Fingers and stones must be kept out of a belt tunnel on a mower deck. The tunnel is a folded bridge, 300 mm wide over its walls, with a clear opening 292 mm wide and 48 mm high at each end; one of these guards closes each opening from outside. At one end a tab of the bridge overhangs the opening by 13 mm, starting 48 mm above the deck. The deck has two M6 clearance holes at each end, 12.5 mm outside the bridge's end face and 60 mm to either side of its middle. Allow for a 200 N push at the top edge, vibration and wet clippings. The yearly need is 600.

One shape has to serve both ends, so the end with the overhanging tab decides the height. The wall stands 47 mm high and passes 1 mm under the tab. It is 300 mm wide and overlaps the opening by 4 mm at each side.

I fold it from 2 mm S235 as a plain angle. The 20 mm foot points away from the tunnel, where its two M6 screws can be reached with the bridge in place. Their holes are 7 mm, so that the wall can be set against the bridge.

A 200 N push at the top bends the fold with about 9 N m. If only 120 mm of its length near the screws works, the stress is 9000 / 80 = 113 MPa, against 235. One laser cut and one bend make it; powder coat finishes it.

The model, in CadQuery:

```python
"""Belt guard."""

import cadquery as cq

DECK_T = 4
BRIDGE_HEIGHT = 52
BRIDGE_HALF = 150
GUARD_T = 2
GUARD_FOOT, GUARD_SCREW_X, GUARD_SCREW_Y = 20, 12.5, 60

top = BRIDGE_HEIGHT - DECK_T - 1
bend = 2 * GUARD_T  # outside radius; the inside radius is GUARD_T

guard = (
    cq.Workplane("XZ")
    .moveTo(0, top)
    .lineTo(0, bend)
    .tangentArcPoint((bend, 0), relative=False)
    .lineTo(GUARD_FOOT, 0)
    .lineTo(GUARD_FOOT, GUARD_T)
    .lineTo(bend, GUARD_T)
    .tangentArcPoint((GUARD_T, bend), relative=False)
    .lineTo(GUARD_T, top)
    .close()
    .extrude(BRIDGE_HALF, both=True)
)

screw_holes = (
    cq.Workplane("XY")
    .pushPoints([(GUARD_SCREW_X, -GUARD_SCREW_Y), (GUARD_SCREW_X, GUARD_SCREW_Y)])
    .circle(7 / 2)
    .extrude(GUARD_T)
)

result = guard.cut(screw_holes)
```
